- Job: spans a mobile robot's electronics bay, holding up the deck and the payload rails on it.
- Datum: the robot's centre line, and the top of the bay's floor.
- Ends: meet the side plates' inner faces at ±256 mm.
- Deck: underside 69 mm above the floor. It is held by M5 screws from above at ±189 mm, and the space below is closed once the deck is on.
- Rails: stand on the deck at ±160 mm. Their nuts, 8 mm across, hang 10 mm below the deck, in line with the deck screws.
- Cables: cross at 0, ±105 and ±210 mm, centred 38 mm above the floor. Each way needs 55 × 25 mm clear after its edge is lined.
- Load: 184 N from each rail.
- Quantity: 800 a year, welded in.

One bend in 3 mm S235 gives both things needed: an upright web that stands on the floor and a 23 mm flange under the deck. The part is 512 mm long and 69 mm high, so it fills the space between the side plates.

Five windows of 64 × 33 mm with 10 mm corners let the cables through and leave room for edge lining. Posts 41 mm wide remain between them, and each rail at ±160 mm stands over one. The rail's screw lies 12.5 mm from the post's middle plane, so the post bends at no more than 184 × 12.5 / (41 × 3² / 6) = 37 MPa.

The flange holes lie 14 mm from the web's outer face. A 10 mm hole there starts 3 mm beyond the bend, and it clears the rail's nut. The 6.4 mm holes at ±189 mm take M5 self-clinching nuts, since no spanner reaches under a closed deck. The flange is drilled after bending, so the bend's tolerance doesn't shift the holes.

CAD program (FreeCAD, mm):

```python
"""Crossmember. A bent angle between the side plates; its flange carries the deck and the rails."""

import FreeCAD as App
import Part
from FreeCAD import Vector

FLOOR_TOP = 308
DECK_Z = 380
DECK_Y = 256
CLINCH_HOLE = {4: 5.4, 5: 6.4, 6: 8.7}  # self-clinching nuts, where the sheet is too thin to tap
PLATE_T = 3
DECK_T = 3
CROSS_FLANGE, CROSS_SCREW, RAIL_NUT_ROOM = 23, 14, 10
CROSS_WINDOWS, CROSS_WINDOW, CROSS_WINDOW_Z = (-210, -105, 0, 105, 210), (64, 33), 346  # cable ways
DECK_SCREW_Y = 189
RAIL_Y = 160


def band(points, thickness, radius):
    """The section of sheet with one square bend: points are the corners of its outer face, radius is the inner one."""
    start, corner, end = points
    u = (start - corner).normalize()
    v = (end - corner).normalize()
    middle = (u + v).normalize()
    outer = radius + thickness
    center = corner + (u + v) * outer
    return Part.Face(Part.Wire([
        Part.LineSegment(start, center - v * outer).toShape(),
        Part.Arc(center - v * outer, center - middle * outer, center - u * outer).toShape(),
        Part.LineSegment(center - u * outer, end).toShape(),
        Part.LineSegment(end, end + u * thickness).toShape(),
        Part.LineSegment(end + u * thickness, center - u * radius).toShape(),
        Part.Arc(center - u * radius, center - middle * radius, center - v * radius).toShape(),
        Part.LineSegment(center - v * radius, start + v * thickness).toShape(),
        Part.LineSegment(start + v * thickness, start).toShape(),
    ]))


CROSS_H = DECK_Z - DECK_T - FLOOR_TOP
CROSS_SECTION = [Vector(0, 0, 0), Vector(0, 0, CROSS_H), Vector(CROSS_FLANGE, 0, CROSS_H)]
CROSS_HOLES = [(DECK_SCREW_Y, CLINCH_HOLE[5]), (RAIL_Y, RAIL_NUT_ROOM)]

member = band(CROSS_SECTION, PLATE_T, PLATE_T).extrude(Vector(0, 2 * DECK_Y, 0))
member.translate(Vector(0, -DECK_Y, 0))

width, height = CROSS_WINDOW
window = Part.makeBox(PLATE_T, width, height, Vector(0, -width / 2, CROSS_WINDOW_Z - FLOOR_TOP - height / 2))
window = window.makeFillet(10, [e for e in window.Edges if abs(e.Length - PLATE_T) < 1e-6])
for y in CROSS_WINDOWS:
    member = member.cut(window.translated(Vector(0, y, 0)))

for y, d in CROSS_HOLES:
    for side in (-y, y):
        member = member.cut(Part.makeCylinder(d / 2, CROSS_H + 2, Vector(CROSS_SCREW, side, -1)))

result = member
Part.show(result)
```
